Please design the shank of a removable winding key. It slides on a 3 mm square, 8 mm long, at the end of a winding arbor, and has to pass on up to 190 N mm by hand.

The square sits inside a dressed figure. Counting outward from the arbor's end, the breeches reach about 10 mm round the key, and the edge of a coat tail, 8 mm behind the key's axis, about 18 mm. The finger plate must stay clear of both as it turns. On the way in, the key passes an 8 mm hole in the cloth and a 9 mm hole in the tinplate behind it. At the shank's outer end sits the finger plate: 1.5 mm steel with a tang 6 mm wide and 4 mm deep. Beyond the shank it stays within 6 mm width for the first 4.5 mm, then spreads to 16 mm at 11 mm out. The key is taken off for packing, so it must go on and off easily. 300 a year.

Length comes first: 8 mm over the square and 16 mm beyond the arbor's end make 24 mm, which holds the finger plate nearly 6 mm clear of the breeches. The coat tail reaches 2 mm past the shank's end, but only beside the plate's narrow neck, and the turning plate passes its edge about 4 mm off. A 7 mm outside diameter passes the 8 mm hole.

The pipe is turned from mild steel, which brazes well. The socket is a broached 3.1 mm square, 0.1 mm loose so that it slides. A broach needs somewhere to run out, so a 4.4 mm bore comes in from the outer end to 8.5 mm from the mouth. It just clears the square's corners, which are 4.38 mm apart. Round those corners 1.3 mm of wall is left.

A slot 1.6 mm wide and 4 mm deep across the outer end takes the plate's tang for brazing and carries the torque directly. The last 5 mm taper to 6 mm, the width of the tang. The mouth has a 0.4 mm chamfer outside to find its way through the cloth.

The model, in CadQuery:

```python
"""Key pipe. z = 0 is the socket's mouth and z points outward; the arbor's end comes to z = 8."""

import cadquery as cq

SQUARE = 3
SQUARE_L = 8
KEY_D, KEY_L, KEY_NOSE_D, KEY_RELIEF = 7, 24, 6, 4.4
KEY_GRIP_T = 1.5
KEY_SLOT = 4


def turned(section):
    return cq.Workplane("XZ").polyline(section).close().revolve(360, (0, 0, 0), (0, 1, 0))


KEY_PIPE = [(SQUARE / 2, 0), (KEY_D / 2 - 0.4, 0), (KEY_D / 2, 0.4), (KEY_D / 2, KEY_L - 5), (KEY_NOSE_D / 2, KEY_L), (SQUARE / 2, KEY_L)]
KEY_SQUARE, KEY_SLOT_W, KEY_RELIEF_L = SQUARE + 0.1, KEY_GRIP_T + 0.1, KEY_L - SQUARE_L - 0.5

pipe = (
    turned(KEY_PIPE)
    .cut(turned([(0, KEY_L), (0, KEY_L - KEY_RELIEF_L - 0.3 * KEY_RELIEF), (KEY_RELIEF / 2, KEY_L - KEY_RELIEF_L), (KEY_RELIEF / 2, KEY_L)]))
    .cut(cq.Workplane("XY").box(KEY_SQUARE, KEY_SQUARE, KEY_L))  # slides on the 3 mm square of the winding arbor
    .cut(cq.Workplane("XY", origin=(0, 0, KEY_L)).box(2 * KEY_D, KEY_SLOT_W, 2 * KEY_SLOT))
)

result = pipe
```
